- Holds a bundle of five cables where it arrives on a mower's engine plate.
- Datum: the top of the engine plate, which is 6 mm steel, at the post's centre.
- The bundle is 22 in diameter and runs fore and aft, its centre 101 above the plate.
- It is held by a lined clip whose tab is 2 thick and has one M6 hole, 24 above the bundle's centre. The clip bolts to the post's inboard face.
- The plate's edge is 8 outboard of that face.
- About 0.3 kg of cable hangs on the clip and moves as the plate rises and falls 105.
- The engine shakes the plate at 38 and 76 Hz.
- Only the inboard side can be reached with a spanner.
- 300 a year.

The cables are light, so the risk is that the post rings with the engine and works the leads until they break. As a strip 30 mm wide and 6 thick, with the clip 125 mm up, it has 174 N/mm at the tip and rings near 110 Hz with its cable. In 3 mm sheet the same strip would ring at about 41 Hz, right beside the engine's 38.

The 6 mm also lets the M6 bolt thread straight into the post, with one diameter of thread, so nobody has to hold a nut on the far side. And it is the engine plate's own thickness, so both can be cut from one sheet.

The top is rounded to a 15 mm radius about the hole, so that no corner can chafe the leads. The foot is square and is welded to the plate. It is laser-cut S235, tapped and powder-coated.

The part in CadQuery (millimetres):

```python
"""Loom post. Stands on the engine plate and carries the loom's clip. Here y is up, from the plate's top, and z = 0 is the inboard face."""

import cadquery as cq

ENGINE_PLATE = 6
LOOM_RISE = 101
CLIP_SCREW = 24
LOOM_POST = 30

post = (
    cq.Workplane("XY")
    .moveTo(-LOOM_POST / 2, 0)
    .lineTo(LOOM_POST / 2, 0)
    .lineTo(LOOM_POST / 2, LOOM_RISE + CLIP_SCREW)
    .threePointArc(
        (0, LOOM_RISE + CLIP_SCREW + LOOM_POST / 2),
        (-LOOM_POST / 2, LOOM_RISE + CLIP_SCREW),
    )
    .close()
    .extrude(-ENGINE_PLATE)
    .pushPoints([(0, LOOM_RISE + CLIP_SCREW)])
    .hole(6)
)

result = post
```
